Inside the rear of a robot's outer arm, this part holds up the connector panel and takes the cover's rear screws; a stay at the panel's front shares the load. From the elbow axis and the frame's underside, two posts with M4 threads stand at x 26, y ±29 mm, z 34.5, and the cover's 2.5 mm rear wall has its outside at x 40 at z 37 and leans forward by 3°. Measured up that wall from z 37, four M4 cover screws come at 6.2 mm (y ±6) and 105 mm (y ±13), and the panel's rear leg, against the part's front face, is held by two M3 screws at 127 and 137 mm (y 0). Their heads, 1.7 mm high, lie on the part's rear face, in a slot through the cover's wall that runs from z 50 out at the top: 10 mm wide at its foot, 15 mm at z 148 and 34 mm at z 172. Panel, sockets and half the cable conduit, about 0.7 kg at z 188, swing round the shoulder at 36 m/s², or 25 N. The robot is built 4,000 times a year.

A foot on the posts and an upright along the cover's wall are one strip with one bend. I laser cut it from 2 mm DC01, bend it and plate it with zinc.

The foot is 67 mm wide to reach both posts, and the upright narrows to 40 mm. It leans 3° with the wall and lies flat against it, so the cover's screws pull straight into clinch nuts. It ends 143 mm up, just past the panel's screws.

The weak place is the lower pair of nut holes. If the upright took all 25 N fore and aft, 145 mm higher, the 29 mm of sheet beside the holes would see 25 × 145/19.5 = 186 MPa. That is too much for DC01 over years of swinging, so the front stay is needed.

Those two holes also lie near the bend, which could pull them out of round. All four nut holes are drilled in a jig after bending.

The upper pair sets the upright's width. An M4 clinch nut needs about 7 mm from centre to edge if pressing it in is not to bulge the edge. At 40 mm wide the upright gives it 7 mm; at 38 mm it would leave only 6 mm.

CAD program (CadQuery, mm):

```python
"""Duct bracket."""

import math
import cadquery as cq

CLINCH = {3: (4.2, 6.3, 1.5), 4: (5.4, 7.9, 2)}  # self-clinching nuts: hole, body, height


def tan(degrees):
    return math.tan(math.radians(degrees))


def both(*points):
    """The points and their mirror images in the robot's middle plane."""
    return [(x, side * y) for x, y in points for side in (1, -1)]


def closed(half):
    """A whole outline from its half on +y."""
    return [*half, *[(x, -y) for x, y in half[::-1] if y]]


REAR_X = 40
RIM_H = 34.5
BRACKET_POSTS = both((26, 29))
WALL = 2.5
STEP_Z = 37
TOP_Z = 190.4
REAR_LEAN = 3
REAR_WALL = cq.Plane(origin=(REAR_X, 0, STEP_Z), xDir=(0, 1, 0), normal=(1, 0, tan(REAR_LEAN)))
REAR_SCREWS = [(side * y, up) for y, up in ((6, 6.2), (13, 105)) for side in (1, -1)]
SHEET_T, BEND_R = 2, 2
BRACKET_HALF = 20  # leaves 7 mm from the upper clinch nuts' centres to the edges
BRACKET, BRACKET_TOP = [(21, 33.5), (30.5, 33.5), (32.5, BRACKET_HALF), (45, BRACKET_HALF)], 143
LAP_SCREWS = [(0, 127), (0, 137)]


def rear_point(z, depth):
    """(x, z) on a face that lies so deep under the cover's rear wall."""
    return REAR_X - (z - STEP_Z) * tan(REAR_LEAN) - depth / math.cos(math.radians(REAR_LEAN)), z


def side_view(plane, x, y, z):
    point = plane.toWorldCoords((x, y, z))
    return point.x, point.z


outer_corner = rear_point(RIM_H, WALL)
inner_corner = rear_point(RIM_H + SHEET_T, WALL + SHEET_T)

# The bent sheet
sheet = (
    cq.Workplane("XZ")
    .polyline([
        side_view(REAR_WALL, 0, BRACKET_TOP, -WALL),
        outer_corner,
        (BRACKET[0][0], RIM_H),
        (BRACKET[0][0], RIM_H + SHEET_T),
        inner_corner,
        side_view(REAR_WALL, 0, BRACKET_TOP, -WALL - SHEET_T),
    ])
    .close()
    .extrude(2 * BRACKET_HALF, both=True)
    .edges(cq.selectors.NearestToPointSelector((outer_corner[0], 0, outer_corner[1])))
    .fillet(BEND_R + SHEET_T)
    .edges(cq.selectors.NearestToPointSelector((inner_corner[0], 0, inner_corner[1])))
    .fillet(BEND_R)
)

# Its outline from above, and the narrower upright
outline = cq.Workplane("XY").polyline(closed(BRACKET)).close().extrude(TOP_Z)
sides = (
    cq.Workplane("XY", origin=(0, 0, RIM_H + 2 * SHEET_T))
    .pushPoints(both((REAR_X / 2, 1.5 * BRACKET_HALF)))
    .rect(REAR_X, BRACKET_HALF)
    .extrude(TOP_Z - RIM_H - 2 * SHEET_T)
)
bracket = sheet.intersect(outline).cut(sides)

# Frame screws in the foot
bracket = (
    bracket.copyWorkplane(cq.Workplane("XY", origin=(0, 0, RIM_H + SHEET_T)))
    .pushPoints(BRACKET_POSTS)
    .hole(4.5, SHEET_T)
)

# Panel screws and the cover screws' clinch nuts in the upright
upright = cq.Workplane(REAR_WALL).workplane(offset=-WALL)
bracket = bracket.copyWorkplane(upright).pushPoints(LAP_SCREWS).hole(3.8, SHEET_T)
bracket = bracket.copyWorkplane(upright).pushPoints(REAR_SCREWS).hole(CLINCH[4][0], SHEET_T)

result = bracket
```
